- Carries a thin hexagonal cover round the barrel of an electric cylinder, halfway up.
- Barrel: 76 mm square outside with 6 mm chamfers. It is a finished pressure-free tube that must not be drilled here.
- Cover: three folded sheet pieces, 121.6 across flats inside, with an M4 screw in the middle of each of the six faces.
- Datum: the barrel's axis; one pair of the cover's faces is parallel to two barrel flats.
- Along one of those two flats run 4 mm leads, up to 11 mm either side of the middle and up to 6 mm off the barrel.
- Load: the cover's weight, shaking at 4 m/s², and a push from a hand.
- Assembly: slides on from the barrel's end and is fixed at a chosen height.
- 600 a year.

The ring has to hold on a barrel without holes, so it clamps. Four M5 set screws, two from each of two opposite faces, press on the barrel's flats. They sit 24 mm to either side of the middle and miss the lead passages by 7.5 mm. With only one screw in each face, on opposite sides of the middle, the thrusts would be 48 mm apart and twist the ring until its opening bears on the barrel's corners: 0.4 / 32 = 0.0125 rad, or 0.7°, by which the cover's faces would be out of parallel with the flats. Two screws in line with each other wouldn't twist it, but only the friction under their tips would keep it from rocking about their line. The four are tightened evenly with the ring held square.

It is laser-cut from 10 mm 5052 plate. That thickness leaves 3 mm of metal on each side of the M4 threads, which are tapped into the six edges to take the cover's screws.

The outside is a hexagon 121.6 across flats, so the cover lies directly on it. The square opening of 76.8 slides over the barrel with 0.4 mm a side. A slot of 28 by 90, cut through the same opening, gives a passage 7 mm deep on both flats, so the leads fit whichever way round the ring goes on. Drilling and tapping are the only work after the laser, and the ring stays uncoated because the cover hides it.

CAD program (build123d, mm):

```python
"""Middle ring."""

import math
from build123d import *

def polar(angle, r, t=0, z=0):
    return Vector(r, t, z).rotate(Axis.Z, angle)


BARREL_SQ = 76
SKIN = 1.2
MIDDLE_R = 62
LIT_FACES, PLAIN_FACES = (90, 210, 330), (30, 150, 270)
MIDDLE_RING_T = 10
RING_SET_SCREW = 24


def cos(degrees):
    return math.cos(math.radians(degrees))


def spot(origin, z=(0, 0, 1), x=None):
    return Plane(Vector(origin), x_dir=x, z_dir=Vector(z)).location


def hexagon(r):
    """Corners of a hexagon whose faces lie at r from its centre."""
    return [tuple(polar(60 * k, r / cos(30)))[:2] for k in range(6)]


def on_face(angle, r, z, across=0):
    """A place on the ring's side: x across, y along the barrel, z outward."""
    return spot(polar(angle, r, across, z), polar(angle, 1), polar(angle + 90, 1))


r = MIDDLE_R - SKIN
with BuildPart() as plate:
    with BuildSketch():
        Polygon(*hexagon(r), align=None)
        fillet(vertices(), 3)
        RectangleRounded(BARREL_SQ + 0.8, BARREL_SQ + 0.8, 4, mode=Mode.SUBTRACT)
        RectangleRounded(28, BARREL_SQ + 14, 4, mode=Mode.SUBTRACT)  # leads of the switches and lights
    extrude(amount=MIDDLE_RING_T)
    with Locations(*[on_face(a, r, MIDDLE_RING_T / 2) for a in LIT_FACES + PLAIN_FACES]):
        Hole(2, 9)  # tapped M4
    with Locations(*[on_face(a, r, MIDDLE_RING_T / 2, s * RING_SET_SCREW) for a in (90, 270) for s in (-1, 1)]):
        Hole(2.5, r - BARREL_SQ / 2)  # tapped M5; in pairs, so that the screws don't twist the ring

result = plate.part
```
